A ground steel jaw slides 16 mm in and out of a housing. Just inside its rubber lip seal it needs something that keeps the jaw's surface oiled and catches fine dirt that gets past the lip.

Measured from the jaw's axis:

- jaw section 27.94 × 33.94 mm, with 1 mm chamfers;
- groove round it 32 × 38 mm, corner radius 4 mm, 3.7 mm wide;
- the seal takes the outer 2.1 mm of that width;
- the part enters from outside, through a 31 × 37 mm mouth, with the jaw in place.

It carries no load and should add little drag. Dealers replace it together with the seal. Each gripper has two, which makes 300 a year.

Felt holds oil and gives way easily, so an oiled felt ring does both jobs. It is cut flat from sheet and needs no mould.

The seal leaves 1.6 mm of the groove's width, and the felt is 1.5 mm thick, so it does not push the seal outward. Its outside matches the groove, 32 × 38 mm with 4 mm corners. Its opening is 0.35 mm a side smaller than the jaw, which keeps the felt in touch all round as it wears. The ring is then about 2.4 mm wide, soft enough to squeeze through the mouth by hand.

CAD program (CadQuery, mm):

```python
"""Jaw wiper."""

import math
import cadquery as cq

GUIDE_DEPTH, GUIDE_H = 28, 34  # jaw channel
GLAND_DEPTH = 2
GLAND_R = 4
JAW_PLAY = 0.06
JAW_CHAMFER = 1
WIPER_T, WIPER_SQUEEZE = 1.5, 0.35  # oiled felt behind the seal


def jaw(length, grow=0.0):
    """A length of the jaw: depth along x, height along y."""
    return (
        cq.Workplane("XY")
        .rect(GUIDE_DEPTH - JAW_PLAY + 2 * grow, GUIDE_H - JAW_PLAY + 2 * grow)
        .extrude(length)
        .edges("|Z")
        .chamfer(JAW_CHAMFER + grow * (2 - math.sqrt(2)))
    )


outside = (
    cq.Workplane("XY")
    .rect(GUIDE_DEPTH + 2 * GLAND_DEPTH, GUIDE_H + 2 * GLAND_DEPTH)
    .extrude(WIPER_T)
    .edges("|Z")
    .fillet(GLAND_R)
)
lip = jaw(WIPER_T, -WIPER_SQUEEZE)

result = outside.cut(lip)
```
